- Closes the front of a compartment that holds servo drives. A fitter takes it off for service.
- Datum: centre line, and the lower edge of the flat frame behind it.
- The frame is 356 mm wide and 192 mm high, its upper corners R43. It has M4 threads at x ±168, z 17; x ±168, z 149; and x 0, z 183.
- The frame's main window, 316 mm wide from z 60 to z 173, leaves the panel unsupported there.
- The surrounding shell is 357 mm wide inside. Its roof is at z 192.5, its upper corners R43.5.
- The front face is in view and must have no projecting screw heads.
- A hand may push with 100 N in the middle of the window.
- Indoors, 5 to 40 °C.
- 120 a year.

The panel must look flat, come off easily and stand a push. A flat aluminium 5052 blank does this: laser cut, countersunk and powder coated, with no tool to pay for.

The thickness is 3 mm. An M4 countersink 9 mm wide goes (9 − 4.5) / 2 = 2.25 mm deep, so 0.75 mm of straight hole remains. A 2 mm sheet would be cut right through.

Across the 113 mm high window, 100 N gives 100 × 113 / 4 = 2,825 N mm. On a strip as wide as the span, that is 2,825 × 6 / (113 × 9) = 17 MPa, far below yield.

The outline follows the frame at 356 × 192 mm, with R43 upper corners. That leaves 0.5 mm to the shell for the coat and for fitting. Five 4.5 mm holes meet the frame's threads. The cut edges are broken 0.3 mm, since hands hold them.

CAD program (CadQuery, mm):

```python
"""Front panel. The frame's lower edge, the brief's z 0, is at z = 379 here; the back lies on y = 0 and the front faces -y."""

import cadquery as cq

HALF = 180
ROOF = 573
ROOF_R = 45
SKIN = 1.5
INSIDE = HALF - SKIN
EDGE_BREAK = 0.3
PANEL_T = 3
PANEL_Z = 379
PANEL_HOLES = [(-168, 396), (168, 396), (-168, 528), (168, 528), (0, 562)]
CLEAR = {1.6: 1.8, 2: 2.4, 3: 3.4, 4: 4.5, 5: 5.5, 6: 6.6, 8: 9}

half, top, radius = INSIDE - 0.5, ROOF - SKIN - 0.5, ROOF_R - SKIN - 0.5

part = (
    cq.Workplane("XZ")
    .center(0, (PANEL_Z + top) / 2)
    .rect(2 * half, top - PANEL_Z)
    .extrude(PANEL_T)
    .edges("|Y and <Z")
    .fillet(2)
    .edges("|Y and >Z")
    .fillet(radius)
    .faces("|Y")
    .edges()
    .chamfer(EDGE_BREAK)
)

front = cq.Workplane("XZ", origin=(0, -PANEL_T, 0))
result = part.copyWorkplane(front).pushPoints(PANEL_HOLES).cskHole(CLEAR[4], 9, 90)
```
